- The sliding bar of a hand press, which pushes on the work with up to 8.9 kN.
- Datum: middle of the lower tip, z up, x to the rear.
- Guide: a channel 19.1 mm wide and 65 mm long, centred on the pinion's height. Its front is set to the ram by screws.
- Pinion behind it: 13 teeth, module 2, 25°, profile shift 0.5, outside diameter 31.5 mm, axis at x 21.5. Its axis must travel from z 49 to z 192, and the ram itself must stop it just beyond each end.
- The teeth also push the ram forward with 4.2 kN.
- A cover in front of the guide has its lower edge at z 15.7 when the ram is right up; nothing on the ram may strike it.
- Punches with 10 mm shanks up to 18 mm long are held in the tip.
- Greased, in a dusty shop; 4,000 a year.

Sliding faces and teeth both wear, so this is C45 bar with an induction-hardened rack and four ground sides, 19 mm square with 0.05 mm play a side.

The rack has 25 gaps, the first centred at z 45.3. The bar is left uncut beyond them, and those plain ends meet the pinion and stop the travel. At 217 mm long, the bar still reaches 24 mm past the pinion's axis at the bottom of its stroke.

The socket is reamed 10.02 mm and 20 mm deep, so a shank never bottoms. The punch's shoulder bears on the tip: 8,900 N over 282 mm² is 32 MPa. An M6 thread at z 8 takes a clamping screw from the front. Its hexagon head ends below z 14, clear of the cover.

CAD program (FreeCAD, mm):

```python
"""Ram."""

import math

import FreeCAD as App
import Part
from FreeCAD import Vector

M6 = 6
DRILL_POINT, REAM_STOCK, REAM_SHORT = 140, 0.2, 1
MODULE, PRESSURE_ANGLE = 2, 25
PITCH = math.pi * MODULE
DEDENDUM = 1.25 * MODULE
RAM, RAM_L, RAM_EDGE_R = 19, 217, 0.5
PITCH_LINE = RAM / 2 - MODULE
FIRST_GAP = 45.3
GAPS = 25
SOCKET_D = 10  # takes punches with the usual 10 mm shank
SOCKET_DEPTH, SOCKET_PLAY = 20, 0.02
TOOL_SCREW_Z = 8


def point(d):
    """Length of a drill's point."""
    return d / 2 / math.tan(math.radians(DRILL_POINT / 2))


def pilot(d):
    """The stock drill that goes before a reamer."""
    return round(d - REAM_STOCK, 1)


def reamed(d, depth):
    """A blind reamed hole up from z = 0."""
    drill = pilot(d)
    drill_depth = depth + REAM_SHORT
    return Part.makeCylinder(d / 2, depth).multiFuse([
        Part.makeCylinder(drill / 2, REAM_SHORT, Vector(0, 0, depth)),
        Part.makeCone(drill / 2, 0, point(drill), Vector(0, 0, drill_depth)),
    ])


slope = math.tan(math.radians(PRESSURE_ANGLE))
root, tip = PITCH / 4 - DEDENDUM * slope, PITCH / 4 + MODULE * slope

gaps = []
for i in range(GAPS):
    z = FIRST_GAP + i * PITCH
    outline = Part.makePolygon([
        Vector(PITCH_LINE - DEDENDUM, -RAM, z - root),
        Vector(PITCH_LINE + MODULE, -RAM, z - tip),
        Vector(PITCH_LINE + MODULE, -RAM, z + tip),
        Vector(PITCH_LINE - DEDENDUM, -RAM, z + root),
        Vector(PITCH_LINE - DEDENDUM, -RAM, z - root),
    ])
    gaps.append(Part.Face(outline).extrude(Vector(0, 2 * RAM, 0)))

tool_screw = Part.makeCylinder(M6 / 2, RAM, Vector(0, 0, TOOL_SCREW_Z), Vector(-1, 0, 0))

ram = Part.makeBox(RAM, RAM, RAM_L, Vector(-RAM / 2, -RAM / 2, 0))
upright = [e for e in ram.Edges if abs(e.tangentAt(e.FirstParameter).z) > 0.5]
ram = ram.makeFillet(RAM_EDGE_R, upright)
ram = ram.cut(gaps)
ram = ram.cut(reamed(SOCKET_D + SOCKET_PLAY, SOCKET_DEPTH))
ram = ram.cut(tool_screw)

result = ram.removeSplitter()
Part.show(result)
```
